The top bay of a serving robot needs a ceiling that hides the back of the screen and its cables, and that comes off when the screen needs service.
Sizes are from the knee, the line where the level ceiling turns down toward the front at 53 degrees:
- Side frames give flat ledges along the level and the sloping part, at widths from 215 to 235 mm either side of the centre. The rear wall is 315 mm behind the knee, the front wall 113 mm ahead of it, measured level.
- M4 nuts in the ledges at width 223.5: 55 and 265 behind the knee, and 130 down the slope.
- It leaves through a side opening 428 mm long.
- Bottles stand close under it, so it may take no more than 4 mm of height, screw heads included.
- Steam, splashes, wiping; it carries only itself.
- 300 a year.

Height is scarce and there is no load but its own weight, so the ceiling is one 1.2 mm sheet that follows both parts with a single 53 degree bend. That bend also stiffens it across the 430 mm between the ledges. At about 2.2 kg it hangs 21 N on six screws.

It is 464 mm wide, 3 mm inside each face of the cabinet, so it covers the ledges and their nuts. It stops 1 mm short of the rear wall and 2 mm short of the front one. Once lowered, it therefore slides out sideways through the 428 mm opening. The six screws are driven from inside the bay, so nothing else has to come off first.

The holes are 5 mm for M4 screws, because the nuts sit in welded frames that are never quite true. DC01 is laser cut, bent once and powder coated, which gives a smooth face for wiping.

The part in build123d (millimetres):

```python
"""Head liner. Ceiling of the top bay; it comes off for the screen."""

from math import cos, radians, sin
from build123d import *

HALF_W = 235
CEILING_Z = 1155
SLOPE = 53
THIN = 1.2
WIDE = {4: 5, 5: 6, 6: 7}  # screw holes that meet a weldment
BAY_FRONT, BAY_REAR, BAY_KNEE = -198, 230, -85
SHELF_SET_BACK = 3
HEAD_SCREW_X, HEAD_SCREW_Y, HEAD_SCREW_S = 223.5, (-30, 180), 130
SLOPE_UP, SLOPE_OUT = Vector(0, cos(radians(SLOPE)), sin(radians(SLOPE))), Vector(0, -sin(radians(SLOPE)), cos(radians(SLOPE)))
Z = Vector(0, 0, 1)


def facing(point, way):
    """The place at a point whose z axis points that way."""
    return Plane(point, z_dir=way).location


def head_screws(side):
    """Point on the reveal and the way into the bay, for each screw of the head liner."""
    knee = Vector(side * HEAD_SCREW_X, BAY_KNEE, CEILING_Z)
    return [(Vector(knee.X, y, CEILING_Z), -Z) for y in HEAD_SCREW_Y] + [(knee - SLOPE_UP * HEAD_SCREW_S, -SLOPE_OUT)]


def bent(plane, corners, t, r=None):
    """Section of bent sheet: the corners lie on one face, and the metal is to their left."""
    r, near = r or t, [Vector(p) for p in corners]
    ways = [(b - a).normalized() for a, b in zip(near, near[1:])]
    lefts = [Z.cross(w) for w in ways]
    far = [p + (a + b) * (t / (1 + a.dot(b))) for p, a, b in zip(near, [lefts[0], *lefts], [*lefts, lefts[-1]])]
    outside = [a.cross(b).Z > 0 for a, b in zip(ways, ways[1:])]
    with BuildSketch(plane) as profile:
        with BuildLine():
            FilletPolyline(*near, radius=[r + t * o for o in outside])
            FilletPolyline(*far, radius=[r + t * (not o) for o in outside])
            Line(near[0], far[0])
            Line(near[-1], far[-1])
        make_face()
    return profile.sketch


low = Vector(SLOPE_UP.Y, SLOPE_UP.Z) * -((BAY_KNEE - BAY_FRONT - 2) / SLOPE_UP.Y)
with BuildPart() as liner:
    extrude(bent(Plane.YZ, [(BAY_REAR - 1 - BAY_KNEE, 0), (0, 0), low], THIN), amount=HALF_W - SHELF_SET_BACK, both=True)
    for point, way in head_screws(1) + head_screws(-1):
        with Locations(facing(point - Vector(0, BAY_KNEE, CEILING_Z), way)):
            Cylinder(WIDE[4] / 2, 4 * THIN, mode=Mode.SUBTRACT)

result = liner.part
```
